Each wire of an actuator runs over a loose spool whose axis must be shifted by up to 1.5 mm to tension it, then locked. This part carries the spool, and keeps it from sliding off. The spool is 17.5 mm across and 10.9 mm long, with a 9 mm bore. The part stands on a slider's face, the datum, in a hole 7 mm across and 1 mm deep with an M4 thread at its centre. A button-head screw, 7.6 mm across the head, clamps it. The fitter must be able to turn it by its rim from the front, against the cold wire's pull of about 52 N. Once locked, it must hold the hot wire's 134 N. Twenty a year, two in each actuator.

Turning an eccentric is the simplest way to shift an axis and hold any position between. The part is turned from brass bar; the journal needs a second, offset setting, and the rim's notches are milled.

The journal is 8.9 mm across and stands 0.75 mm off the screw's axis, so half a turn moves the spool by 1.5 mm. At its thin side 1.45 mm of wall is left round the 4.5 mm screw hole. The wire's 134 N on that throw tries to turn the guide with 0.1 N m, which the screw's clamping must hold.

A 6.9 mm pilot, 0.9 mm long, centres it. It doesn't reach the bottom of its hole, so the journal's end takes the clamping. The journal is 11 mm long and leaves the spool free to turn.

The wheel is 19 mm across and 3 mm thick, and reaches as far as the spool's rim at full throw. Its 16 notches are 1.5 mm wide.

CAD program (build123d, mm):

```python
"""Notched guide."""

from build123d import *

EDGE = 0.3  # broken edges
SLIP = 0.1  # off a spigot that locates
CLEAR = {3: 3.4, 4: 4.5}
GUIDE_T = 3
GUIDE_BEVEL = 1
STAR_D, NOTCHES, NOTCH_W, NOTCH_R = 19, 16, 1.5, 7.5
HUB_D = 7
HUB_PILOT = 1
JOURNAL_D, THROW = 9, 0.75  # the spool's journal is eccentric; drawn with the throw down, as for a new wire
SPOOL_L = 11
ABOVE = (Align.CENTER, Align.CENTER, Align.MIN)


def turned(*corners):
    """The half section of a round piece, through corners (diameter, z) or (diameter, z, chamfer)."""
    spots = [Vector(corner[0] / 2, corner[1]) for corner in corners]
    points = []
    for k, (corner, spot) in enumerate(zip(corners, spots)):
        if len(corner) == 2:
            points.append(spot)
        else:
            points += [spot + (spots[n % len(spots)] - spot).normalized() * corner[2] for n in (k - 1, k + 1)]
    with BuildSketch(Plane.XZ) as half:
        with BuildLine():
            Polyline(*points, close=True)
        make_face()
    return half.sketch


diameter = STAR_D

pilot, top = HUB_D - SLIP, SPOOL_L + GUIDE_T
with BuildPart() as guide:
    revolve(turned((0, SLIP - HUB_PILOT), (pilot, SLIP - HUB_PILOT, EDGE), (pilot, SPOOL_L), (diameter, SPOOL_L), (diameter, top, GUIDE_BEVEL), (0, top)), Axis.Z)
    with Locations((0, -THROW, 0)):
        Cylinder((JOURNAL_D - SLIP) / 2, SPOOL_L, align=ABOVE)
    Hole(CLEAR[4] / 2)
    with BuildSketch(Plane.XY.offset(SPOOL_L)):
        with PolarLocations(NOTCH_R + diameter / 4, NOTCHES):
            SlotCenterToCenter(diameter / 2, NOTCH_W)
    extrude(amount=GUIDE_T, mode=Mode.SUBTRACT)

result = guide.part
```
